This housing is the last joint of a welding robot's wrist. It swings in a fork and carries the tool drive. The origin is where bend axis Y and tool axis X cross.

- **Y +30:** bend reducer, 94 mm flange, 72 mm body entering 10 mm, twelve M4 on 84 mm.
- **Y −35:** 35 x 47 x 7 bearing behind a 4.5 mm seal. The fork's cheek is at Y −38, and its edges are hollowed to let the nose past from X 74 on.
- **X 89:** tool reducer, 86 mm flange, 60 mm body entering 20 mm, twelve M4 on 74 mm.
- **X 34 to 56:** two 15 x 35 x 11 bearings, then a 56 mm retaining ring.
- **Origin:** two mitre gears, 32 mm across, in semi-fluid grease that must be refilled.
- **X 63, Y 33:** zeroing gauge with a 4 mm pin and two M4 screws 38 mm apart. Another gauge needs a notch at X 52 on the Y −35 face.

Behind the bend axis, 70 mm radius is free. A runaway presses the nose and the tool reducer's rim on a 24 mm round stop with 23 kN, centred at X 93. Build 400 yearly.

Two crossing bores inside a rounded body suit a sand casting at 400 a year. A356, solution treated and aged to T6, keeps the weight at the arm's far end low. The bearing and reducer seats are bored after casting.

The body is a 98 mm barrel along Y, just wider than the bend reducer's flange. It is cut flat at Y +30 and −35, which leaves 3 mm to the fork's cheek. From X 74 on the nose is round again and reaches Y −44, where it passes the cheek's hollowed edges. An 88 mm nose grows out of it along X to carry the tool reducer.

A 44 mm bore runs across for the gears. On the far side one 47 mm seat, 11.5 mm deep, takes both bearing and seal, so the seal keeps the bearing in. From the front, seats of 60, 57 and 35 mm step down to a 33 mm gear passage, all reached from one side.

The nose's wall is 14 mm round the reducer's body, but only 3 mm under the gauge's seat, from X 68 to 75. The stop lands a quarter turn away from there. It presses on the nose and the reducer's rim with 23 000 / 452 = 51 MPa, against 165 MPa yield. At X 42, where the nose is 74 mm across with a 35 mm bore, it bends with 23 000 x 51 / 37 800 = 31 MPa.

Two M8 plug holes let grease in at one and out at the other.

CAD program (FreeCAD, mm):

```python
"""Swivel housing."""

import math
import FreeCAD as App
import Part
from FreeCAD import Vector

FLANGE_OUT = 115
PITCH = {3: 0.5, 4: 0.7, 5: 0.8, 6: 1, 8: 1.25, 10: 1.5, 12: 1.75, 16: 2}
TAP_DRILL = {3: 2.5, 4: 3.3, 5: 4.2, 6: 5, 8: 6.8, 10: 8.5, 12: 10.2, 16: 14}
LEAD_IN = 0.5
SEAT_PRESS = 0.01  # comes off the bearing seats, which are M7
DRILL_POINT, JIG_POINT = 140, 118
STOCK = 3  # a facing cut starts at least 2 mm higher than this; the cast faces here carry 2 mm
CENTRE = ((0, 0),)
BEND_GEAR = {"body": 72, "flange_from": 10, "length": 26, "circle": 84, "count": 12, "screw": 4}
TURN_GEAR = {"body": 60, "flange_from": 20, "length": 33, "circle": 74, "count": 12, "screw": 4}
BEARING = {"6800": (10, 19, 5), "6802": (15, 24, 5), "6804": (20, 32, 7), "6805": (25, 37, 7), "6807": (35, 47, 7), "6902": (15, 28, 7),
           "6202": (15, 35, 11), "6300": (10, 35, 11), "6302": (15, 42, 13)}


def frame(origin, x_dir, z_dir):
    return App.Placement(origin, App.Rotation(x_dir, z_dir.cross(x_dir), z_dir, "ZXY"))


def facing(way, x=0, y=0, z=0):
    """The plane through a point that looks along "+X" ... "-Z"."""
    normal = Vector(*[(way[1] == axis) * (1 if way[0] == "+" else -1) for axis in "XYZ"])
    return frame(Vector(x, y, z), Vector(0, 1, 0) if way[1] == "X" else Vector(1, 0, 0), normal)


def shifted(plane, x, y, z):
    """The plane, moved along its own axes."""
    return plane * App.Placement(Vector(x, y, z), App.Rotation())


def ring(circle, count):
    """Points on a pitch circle; the first lies half a step off the x axis."""
    angles = [math.radians(180 / count + k * 360 / count) for k in range(count)]
    return [(circle / 2 * math.cos(a), circle / 2 * math.sin(a)) for a in angles]


def rod(d, z0, z1, plane):
    return Part.makeCylinder(d / 2, z1 - z0).transformed(shifted(plane, 0, 0, z0).toMatrix())


def hull(circles):
    """The face inside a band round circles (x, y, radius), which are listed counter-clockwise."""
    pairs = list(zip(circles, circles[1:] + circles[:1]))
    leave = [math.atan2(b[1] - a[1], b[0] - a[0]) - math.acos((a[2] - b[2]) / math.dist(a[:2], b[:2])) for a, b in pairs]
    on = lambda c, t: Vector(c[0] + c[2] * math.cos(t), c[1] + c[2] * math.sin(t), 0)
    edges = []
    for k, (a, b) in enumerate(pairs):
        middle = leave[k - 1] + (leave[k] - leave[k - 1]) % math.tau / 2
        edges += [Part.Arc(on(a, leave[k - 1]), on(a, middle), on(a, leave[k])).toShape(),
                  Part.LineSegment(on(a, leave[k]), on(b, leave[k])).toShape()]
    return Part.Face(Part.Wire(edges))


def pad(x0, x1, y0, y1, radius):
    """The corner circles of a rounded rectangle."""
    return [(x0 + radius, y0 + radius, radius), (x1 - radius, y0 + radius, radius), (x1 - radius, y1 - radius, radius), (x0 + radius, y1 - radius, radius)]


class Seat:
    def __init__(self, name, plane, d, depth, fit=False):  # fit: H7, or M7 for a bearing, with a lead-in
        self.name, self.plane, self.d, self.depth, self.fit = name, plane, d, depth, fit


class Pocket:
    def __init__(self, name, plane, circles, depth):  # its outline is hull(circles)
        self.name, self.plane, self.circles, self.depth = name, plane, circles, depth


class Holes:
    def __init__(self, name, plane, at, d, depth, kind="drilled", point=DRILL_POINT):  # kind: drilled, tapped or reamed
        self.name, self.plane, self.at, self.d, self.depth, self.kind, self.point = name, plane, at, d, depth, kind, point


def faced(name, plane, d, stock=STOCK + 2):
    """Takes the stock off a round face that lies in the plane."""
    return Seat(name, shifted(plane, 0, 0, stock), d, stock)


def drilled_depth(holes):
    return holes.depth + {"drilled": 0, "reamed": 1.5, "tapped": 2 * PITCH.get(holes.d, 0)}[holes.kind]


def drill_size(holes):
    return {"drilled": holes.d, "reamed": round(holes.d - 0.2, 1), "tapped": TAP_DRILL.get(holes.d)}[holes.kind]


def machine(shape, cuts):
    for cut in cuts:
        if isinstance(cut, Pocket):
            tool = hull(cut.circles).extrude(Vector(0, 0, cut.depth))
            shape = shape.cut(tool.transformed(shifted(cut.plane, 0, 0, -cut.depth).toMatrix()))
            continue
        if isinstance(cut, Seat):
            at = CENTRE
            mouth = [(cut.d + 2 * LEAD_IN, 0), (cut.d, -LEAD_IN)] if cut.fit else [(cut.d, 0)]
            profile = [(0, 0), *mouth, (cut.d, -cut.depth), (0, -cut.depth)]
        else:
            at = cut.at
            d, depth = drill_size(cut), drilled_depth(cut)
            pilot = [(d, -cut.depth), (d, -depth)] if d < cut.d else []
            profile = [(0, 0), (cut.d, 0), (cut.d, -cut.depth), *pilot, (0, -depth - d / 2 / math.tan(math.radians(cut.point / 2)))]
        points = [Vector(d / 2, 0, z) for d, z in profile]
        tool = Part.Face(Part.makePolygon(points + points[:1])).revolve(Vector(0, 0, 0), Vector(0, 0, 1), 360)
        shape = shape.cut([tool.transformed(shifted(cut.plane, x, y, 0).toMatrix()) for x, y in at])
    return shape


GAUGE_LENGTH = 54
GAUGE_WIDTH = 22
GAUGE_SCREWS = [(19, 0), (-19, 0)]
FEELER_D = 4
NOTCH_D = 4
FEELERS = {"Long feeler": 41, "Feeler": 30, "Medium feeler": 22.5, "Short feeler": 12}  # from a gauge's seat to the track of its notch
FEELER_OF = {"A1": "Long feeler", "A2": "Feeler", "A3": "Feeler", "A4": "Short feeler", "A5": "Short feeler", "A6": "Medium feeler"}
GAUGE_REACH = {axis: FEELERS[name] for axis, name in FEELER_OF.items()}


def gauge_cuts(plane, wall, stock):
    """The feeler runs in a reamed guide in the link itself, so the play of the block's screws doesn't shift the zero."""
    seat = pad(-GAUGE_LENGTH / 2 - 4, GAUGE_LENGTH / 2 + 4, -GAUGE_WIDTH / 2 - 1, GAUGE_WIDTH / 2 + 1, 9)
    return [Pocket("gauge seat", shifted(plane, 0, 0, stock), seat, stock),
            Holes("gauge screws", plane, GAUGE_SCREWS, 4, 7, "tapped"), Holes("feeler guide", plane, CENTRE, FEELER_D, wall, "reamed")]


def notch(plane):
    """The conical notch that a feeler drops into at the axis's zero"""
    return Holes("zero notch", plane, CENTRE, NOTCH_D, 0.35, point=JIG_POINT)


def grease_cuts(plane, at, wall):
    """Plugged holes into a gear room: grease is pressed in at one and leaves by the other. The room is a bath, four fifths full
    of semi-fluid NLGI 0 gear grease, which runs back to the teeth in every pose"""
    return [Holes("plug seats", shifted(plane, 0, 0, 5), at, 10, 5, point=JIG_POINT), Holes("grease plugs", plane, at, 8, 12, "tapped"),
            Holes("grease passages", plane, at, 5, wall)]


def reducer_cuts(name, plane, gear):
    return [Seat(f"{name} reducer pilot", plane, gear["body"], gear["flange_from"] + 1, True),
            Holes(f"{name} reducer screws", plane, ring(gear["circle"], gear["count"]), gear["screw"], 2 * gear["screw"] + 3, "tapped")]


CHEEK_NEAR = 46
SLEEVE_D = 35
A5_GAUGE_RADIUS = 52
SWIVEL_D, SWIVEL_FAR, NOSE_D = 98, -35, 88
SWIVEL_SEAL = (SLEEVE_D, BEARING["6807"][1], 4.5)  # shuts the gear room, and keeps the support bearing in its seat
SUPPORT_DEPTH = SWIVEL_SEAL[2] + BEARING["6807"][2]
A5_CASE_FACE = CHEEK_NEAR - BEND_GEAR["length"] + BEND_GEAR["flange_from"]
FLANGE_THICK = 13
A6_CASE_FACE = FLANGE_OUT - FLANGE_THICK - TURN_GEAR["length"] + TURN_GEAR["flange_from"]
A6_BEARING_AT = 34
RETAINER_D = 56
RETAINER_THICK = 3
COLLAR_D = 21
A6_INPUT_FACE, A6_BEARINGS_END = A6_CASE_FACE - TURN_GEAR["flange_from"], A6_BEARING_AT + 2 * BEARING["6202"][2]
A6_NOTCH_AT = A6_BEARINGS_END + 7
A6_GAUGE = frame(Vector(A6_NOTCH_AT, COLLAR_D / 2 + GAUGE_REACH["A6"], 0), Vector(0, 0, -1), Vector(0, 1, 0))
SWIVEL_CUTS = [
    faced("A5 reducer face", facing("+Y", y=A5_CASE_FACE), SWIVEL_D + 2, 10),
    *reducer_cuts("A5", facing("+Y", y=A5_CASE_FACE), BEND_GEAR),
    Seat("gear room", facing("+Y", y=A5_CASE_FACE - BEND_GEAR["flange_from"] - 1), 44, 60),
    *gauge_cuts(A6_GAUGE, 19, 11),
    *[cut for angle in (0, 35) for cut in grease_cuts(
        App.Placement(Vector(0, 0, 0), App.Rotation(Vector(0, 1, 0), angle)) * facing("-Z", z=1 - SWIVEL_D / 2), CENTRE, 28)],
    Pocket("far face", facing("-Y", y=SWIVEL_FAR - 9), [(0, 0, 51), (60, -22, 14), (60, 22, 14)], 9),
    notch(facing("-Y", A5_GAUGE_RADIUS, SWIVEL_FAR)),
    Seat("support bearing", facing("-Y", y=SWIVEL_FAR), BEARING["6807"][1] - SEAT_PRESS, SUPPORT_DEPTH, True),
    faced("A6 reducer face", facing("+X", A6_CASE_FACE), NOSE_D + 4),
    *reducer_cuts("A6", facing("+X", A6_CASE_FACE), TURN_GEAR),
    Seat("retainer", facing("+X", A6_INPUT_FACE - 1), RETAINER_D + 1, RETAINER_THICK - 1),
    Seat("input bearings", facing("+X", A6_INPUT_FACE - RETAINER_THICK), BEARING["6202"][1] - SEAT_PRESS, A6_INPUT_FACE - RETAINER_THICK - A6_BEARING_AT, True),
    Seat("gear passage", facing("+X", A6_BEARING_AT), 33, A6_BEARING_AT - 10)]


def swivel_skin():
    casting = rod(SWIVEL_D, -60, 60, facing("+Y"))
    flare = Part.BSplineCurve()
    flare.interpolate(Points=[Vector(20, 30, 0), Vector(42, 37, 0), Vector(62, 42, 0), Vector(80, NOSE_D / 2, 0)],
                      InitialTangent=Vector(1, 0.33, 0), FinalTangent=Vector(1, 0.05, 0))
    sides = Part.makePolygon([Vector(80, NOSE_D / 2, 0), Vector(80, 0, 0), Vector(20, 0, 0), Vector(20, 30, 0)])
    nose = Part.Face(Part.Wire([flare.toShape(), *sides.Edges])).revolve(Vector(0, 0, 0), Vector(1, 0, 0), 360)
    casting = casting.fuse(nose)
    # the curve where the nose leaves the round body
    seam = [e for e in casting.Edges if e.BoundBox.XMin > 20.5 and e.BoundBox.XMax < 60 and e.BoundBox.ZLength > 1]
    casting = casting.makeFillet(8, seam)
    casting = casting.common(Part.makeBox(180, A5_CASE_FACE - SWIVEL_FAR + 4, 120, Vector(-60, SWIVEL_FAR - 2, -60)))
    # the nose keeps its full round beyond the flat sides, and ends in a straight collar
    return casting.fuse(nose).fuse(rod(NOSE_D, 80, A6_CASE_FACE + 2, facing("+X")))


result = machine(swivel_skin(), SWIVEL_CUTS)
Part.show(result)
```
